A glasses bin in a car roof drops open through 70°, and this part starts it moving and still pushes when it is fully open. It sits on a 7.4 mm boss on the hinge axis, in a 6.8 mm gap between the bin's side and the frame. With the bin shut, the door's inside lies 4.9 mm below the axis at 17.8 mm behind it. The frame offers a notched rest 31 mm behind and 28 mm above the axis, 4.3 mm from the bin's side. An oil damper drags with about 16 N mm. The bin is fitted open, with the part's free end parked on an ear of the bin 46 mm from the axis. 200,000 are needed each year.

A coil round the boss uses space that is already there. It is wound from 0.8 mm stainless 301 spring wire and has 4.4 turns of 9 mm mean diameter with the bin shut. The body is about 4.5 mm wide in the 6.8 mm gap. Its bore is 8.2 mm with the bin shut, when the coil is tightest, so it never grips the 7.4 mm boss.

The 17.8 mm leg presses on the door. The other leg rests in the frame's notch after about 41 mm, but is 55 mm long so that it reaches the ear during assembly.

The free shape lies 20° beyond the open bin, so 90° back from the shut one that the program draws: the coil is wound with about 4.15 turns of 9.5 mm mean diameter. Counting the legs, the rate is about 26 N mm per radian: 41 N mm shut, well over the damper's drag, and 9 N mm open, where gravity helps. The shut stress, 32M/πd³, is about 820 MPa, under half the wire's strength.

The part in FreeCAD (millimetres):

```python
"""Torsion spring, drawn as the shut bin holds it, not in its free shape.

z is the hinge axis and points to the car's right, from the bin's side to the frame;
+x is down and -y is to the car's rear. The origin is 0.6 mm from the bin's side.
"""

import math

import FreeCAD as App
import Part
from FreeCAD import Vector

WIRE, COIL_PITCH = 0.8, 0.85
COIL_R = 4.5
COIL_TURNS = 4.4
COIL_LEGS = (17.8, 55)
r = COIL_R
turns = COIL_TURNS
legs = COIL_LEGS

helix = Part.makeHelix(COIL_PITCH, turns * COIL_PITCH, r).Edges[0]
start = helix.valueAt(helix.FirstParameter)
end = helix.valueAt(helix.LastParameter)
a = 2 * math.pi * turns
leg = Vector(-legs[1] * math.sin(a), legs[1] * math.cos(a), 0)
path = Part.Wire(
    [
        Part.makeLine(Vector(r, -legs[0], 0), start),
        helix,
        Part.makeLine(end, end + leg),
    ]
)

profile = Part.Wire([Part.makeCircle(WIRE / 2)])
profile.Placement = App.Placement(
    Vector(r, -legs[0], 0),
    App.Rotation(Vector(0, 0, 1), Vector(1, 0, 0), Vector(0, 1, 0), "ZXY"),
)
spring = path.makePipeShell([profile], True, False, 0)

result = spring
Part.show(result)
```
